The control gear of the transfer car stands on top of its wheel housing and is wired there, before a cabinet is lowered over it. Design the carrier. Datum: the middle of the mounting face, at its foot.

- **Base:** M6 threads 34 mm in front of the face, at ±200 and ±600 mm.
- **Top-hat rail:** 4.2 mm tapping screws 200 mm up, at −250, 0 and 250 mm.
- **Inverter:** the same screws, at 80 × 210 mm about −400 mm, 200 up; its back plate is 230 mm high.
- **Circuit board:** four press-in standoffs for 4.2 mm holes, at 92 × 62 mm about 400 mm, 200 up.
- **Cabinet:** inside, it reaches 848 mm each way; a lamp's thread hangs down to 434 mm.

The gear weighs about 6 kg and sees travel shocks. The air can be damp. One goes into each of 40 sets a year.

This is a light load on a long panel, so stiffness and quick wiring matter more than strength. I bend it from 2 mm galvanised sheet. It needs no paint, which also leaves the metal bare for earthing.

The upright is 370 mm high. That covers the inverter's back plate, which ends 315 mm up, and stays well under the lamp thread. The length is 1,400 mm, so the outer base screws at ±600 are 100 mm from the ends.

The foot turns forward 55 mm, under the gear, with four 6.6 mm holes 34 mm from the face. A 20 mm lip along the top stiffens the free edge. Both bends go the same way with a 2.5 mm inside radius.

The laser cuts every hole in the flat: 3.3 mm pilots, into which the tapping screws form their own thread, and 4.2 mm holes for the standoffs. Nothing has to be marked out or drilled at wiring.

The part in CadQuery (millimetres):

```python
"""Console plate."""

import cadquery as cq

CLEAR = {3: 3.4, 4: 4.5, 5: 5.5, 6: 6.6, 8: 9, 10: 11, 12: 13.5, 14: 16, 16: 17.5}
PILOT = 3.3  # for 4.2 mm tapping screws
SHEET, SHEET_BEND = 2, 2.5  # cabinets, trays and hoods: thickness, inside radius
CONTROL_PLATE = (1400, 370)
CONTROL_FOOT = 55
CONTROL_LIP = 20
CONTROL_SCREWS, CONTROL_SCREW_W = (-600, -200, 200, 600), 34
DIN_SCREWS = (-250, 0, 250)
DIN_V = 200
INVERTER, INVERTER_U = (110, 190, 150), -400
EAR = 10  # screws stand this far outside a drive's case
BOARD_SCREWS = (92, 62)
BOARD_U = 400
STANDOFF = (4.2, 10)


def grid(size, about=(0, 0)):
    """The four corners of a hole pattern."""
    return [(about[0] + i * size[0] / 2, about[1] + j * size[1] / 2) for i in (-1, 1) for j in (-1, 1)]


def ears(size, about):
    """The four screws of a drive's back plate."""
    return grid((size[0] - 3 * EAR, size[1] + 2 * EAR), about)


pilots = [*[(u, DIN_V) for u in DIN_SCREWS], *ears(INVERTER, (INVERTER_U, DIN_V))]

piece = (
    cq.Workplane("XZ")
    .polyline([
        (CONTROL_LIP, CONTROL_PLATE[1]),
        (-SHEET, CONTROL_PLATE[1]),
        (-SHEET, 0),
        (CONTROL_FOOT, 0),
        (CONTROL_FOOT, SHEET),
        (0, SHEET),
        (0, CONTROL_PLATE[1] - SHEET),
        (CONTROL_LIP, CONTROL_PLATE[1] - SHEET),
    ])
    .close()
    .extrude(CONTROL_PLATE[0] / 2, both=True)
)
piece = piece.edges("|Y").filter(lambda e: abs(e.Center().x) < 0.01).fillet(SHEET_BEND)
piece = piece.edges("|Y").filter(lambda e: abs(e.Center().x + SHEET) < 0.01).fillet(SHEET_BEND + SHEET)

pilot_holes = cq.Workplane("YZ").pushPoints(pilots).circle(PILOT / 2).extrude(-SHEET)
board_holes = (
    cq.Workplane("YZ")
    .pushPoints(grid(BOARD_SCREWS, (BOARD_U, DIN_V)))
    .circle(STANDOFF[0] / 2)
    .extrude(-SHEET)
)
foot_holes = (
    cq.Workplane("XY")
    .pushPoints([(CONTROL_SCREW_W, y) for y in CONTROL_SCREWS])
    .circle(CLEAR[6] / 2)
    .extrude(SHEET)
)

result = piece.cut(pilot_holes).cut(board_holes).cut(foot_holes)
```
